This part holds two folding blades on a lifting motor. From the motor's seating face, z = 0:

- A 21 mm pilot stands 3 mm high on the axis. Four M5 threads lie on a 32 mm circle.
- On two opposite sides, each midway between two threads, the motor's top is open between 25 and 64 mm radius, so the blade bolts' M6 nuts can hang there.
- Each blade root is 38 mm wide, round-ended and 12 mm thick, on a bolt with a shoulder 8 mm across and 25 mm long. A 1.6 mm thrust washer, 38 mm across, lies above and below it.
- A flat plate, 4.76 mm thick, closes the top, and the blade bolts' heads rest on it. The M5 screws pass through it and this part.

Both blades must swing at least 90 degrees either way. At 2,700 rpm each pulls outward with 5.1 kN and lifts 250 N at 490 mm radius. Torque is 30 N m. It works outdoors in smoke and rain, and we build 480 a year.

The hub is milled from 7075 flat bar: an 8 mm foot with a central boss.

The boss is 42 mm across, enough to enclose the pilot's 21.1 mm bore and the four screws. A blade root has a 19 mm radius, so pivots at 42 mm clear the boss by 2 mm. The blades then swing 107 degrees, and the nuts hang in the motor's openings.

The boss stands 15.12 mm above the foot. Root and washers stack to 15.2 mm, so the top plate squeezes them by 0.08 mm and the blades have no rattle.

The bolt's shoulder passes the plate and the blade's gap and reaches 25 − 4.76 − 15.12 = 5.12 mm into the foot's reamed hole. Half of the 5.1 kN pull bears there: 2,550 / (8 × 5.12) = 62 MPa. Lift bends the foot at the boss with 250 N × 0.469 m = 117 N m. If the foot took all of it, that would be about 290 MPa against 503, and the plate above shares it.

The part in OpenSCAD (millimetres):

```openscad
// Propeller hub.

$fn = 96;
eps = 0.01;

CLEAR_M5 = 5.5;  // ISO 273

DIAGONALS = [45 : 90 : 315];
PROP_BOLT_R = 16;
SHAFT_HEAD = 21;
PIVOT_R = 42;
HUB_FOOT = 8;
HUB_BOSS = 42;
BLADE_ROOT_T = 12;
BLADE_ROOT_R = 19;
WASHER_T = 1.6;  // thrust washers as wide as the root bear the blade's flap moment
WASHER_SQUEEZE = 0.04;
PIVOT_D = 8;
HUB_H = HUB_FOOT + BLADE_ROOT_T + 2 * (WASHER_T - WASHER_SQUEEZE);

module drill(d, depth) {
    translate([0, 0, -eps])
        cylinder(d = d, h = depth + 2 * eps);
}

module prop_hub_holes() {
    for (a = DIAGONALS)
        rotate([0, 0, a])
            translate([PROP_BOLT_R, 0, 0])
                drill(CLEAR_M5, HUB_H);
    for (y = [PIVOT_R, -PIVOT_R])
        translate([0, y, 0])
            drill(PIVOT_D, HUB_FOOT);
}

module lead_in(d, size = 0.8) {
    translate([0, 0, -eps])
        cylinder(r1 = d / 2 + size + eps, r2 = d / 2 - eps, h = size + 2 * eps);
}

module propeller_outline() {
    offset(r = -20) offset(delta = 20) {
        hull()
            for (y = [PIVOT_R, -PIVOT_R])
                translate([0, y])
                    circle(r = BLADE_ROOT_R);
        circle(r = HUB_BOSS / 2 + 4);
    }
}

module hub() {
    difference() {
        union() {
            linear_extrude(height = HUB_FOOT)
                propeller_outline();
            cylinder(d = HUB_BOSS, h = HUB_H);
        }
        drill(SHAFT_HEAD + 0.1, HUB_H);
        lead_in(SHAFT_HEAD + 0.1, 0.5);
        prop_hub_holes();
    }
}

hub();
```
